This plate closes the lower end of an upright housing and holds the mains cord. Measure from the centre of the housing's 62 (front to rear) × 55 section and inward from the plate's outer face.

The cord's gland sits at the centre: M32 × 1.5, with an 11 mm thread and a locknut 36 across flats inside. People may pull the cord straight out with 100 N.

The front sheet's inner face lies 29.8 from the centre. It has two 3.5 mm holes, 12 in from the end and 8 either side of the middle, for M3 pan-head screws from outside, each on a toothed washer that cuts through the sheet's powder coat. The side walls' inner faces are 52.6 apart, each with one hole for a flat-head M3 screw, 12 in on the midplane. These walls and the front sheet start 1.2 in from the end. The front sheet's edges are folded back inside the walls and reach to 15 from the centre. The rear corners of the housing have a 3.2 outside radius.

The plate must be earthed through the front screws. We need 4,000 a year.

A cord pull tries to draw the plate off the housing, so it needs tabs that the screws load across their axes. I stamp it from 1.2 mm DC01 steel and bend three tabs inward, one to the front and one to each side. They are 28 wide and 18 long.

The side tabs are 52.2 apart outside, 0.4 less than the walls, to leave room for powder coat. Slots 1.6 wide with round ends free each bend from the plate.

The threads are M3 in drawn collars, 2.4 long in all, because 1.2 of sheet alone holds too few turns. They stay bare, so the front screws also carry the earth.

The gland hole is 32.5. The locknut's corners reach 20.8 from the centre and the side bends begin at 22.9, so the nut sits flat.

If the side tabs alone take 100 N, each bends the plate with 50 × 7.5 N·mm. Over 28 × 1.2²/6 mm³ that is 56 MPa, well below yield.

The part in CadQuery (millimetres):

```python
"""Inlet plate."""

import math

import cadquery as cq

WIDTH = 55
DEPTH = 62
SHEET = 1.2
BEND = 2
INSIDE = WIDTH - 2 * SHEET
NESTED = INSIDE - 0.4  # the front sheet and the side tabs; the powder coat takes 0.28 of their play
M3 = 3
COLLAR_H = 1.2
TAB_H, TAB_W, TAB_HOLE, RELIEF = 18, 28, 12, 1.6  # tabs of the end plates
TABS = [(0, DEPTH / 2 - SHEET, (-8, 8)), (90, NESTED / 2, (0,)), (-90, NESTED / 2, (0,))]  # way, reach, screws
GLAND_HOLE = 32.5


def make_foot_plate():
    """Outer face on z = 0, x toward the front."""
    plate = (
        cq.Workplane("XY")
        .rect(DEPTH, WIDTH)
        .extrude(SHEET)
        .edges("|Z and <X")
        .fillet(BEND + SHEET)
        .edges("|Z and >X")
        .fillet(SHEET / 2)
    )
    radius = BEND + SHEET
    diagonal = math.sqrt(0.5)
    inner, outer = TAB_W / 2, TAB_W / 2 + RELIEF
    middle = (inner + outer) / 2
    for way, reach, screws in TABS:
        start = reach - radius
        notch = (
            cq.Workplane("XY")
            .moveTo(start, -outer)
            .threePointArc((start - RELIEF / 2, -middle), (start, -inner))
            .lineTo(start, inner)
            .threePointArc((start - RELIEF / 2, middle), (start, outer))
            .lineTo(start + DEPTH, outer)
            .lineTo(start + DEPTH, -outer)
            .close()
            .extrude(SHEET)
        )
        tab = (
            cq.Workplane("XZ")
            .moveTo(start, 0)
            .threePointArc((start + radius * diagonal, radius - radius * diagonal), (reach, radius))
            .lineTo(reach, TAB_H)
            .lineTo(reach - SHEET, TAB_H)
            .lineTo(reach - SHEET, radius)
            .threePointArc((start + BEND * diagonal, radius - BEND * diagonal), (start, SHEET))
            .close()
            .extrude(TAB_W / 2, both=True)
        )
        holes = cq.Workplane("YZ", origin=(reach, 0, TAB_HOLE)).pushPoints([(y, 0) for y in screws])
        collars = holes.circle((M3 + SHEET) / 2).extrude(-(SHEET + COLLAR_H))
        bores = holes.circle(M3 / 2).extrude(-(SHEET + COLLAR_H))
        tab = tab.union(collars).cut(bores)
        plate = plate.cut(notch.rotate((0, 0, 0), (0, 0, 1), way))
        plate = plate.union(tab.rotate((0, 0, 0), (0, 0, 1), way))
    return plate


gland_hole = cq.Workplane("XY").circle(GLAND_HOLE / 2).extrude(SHEET)

result = make_foot_plate().cut(gland_hole)
```
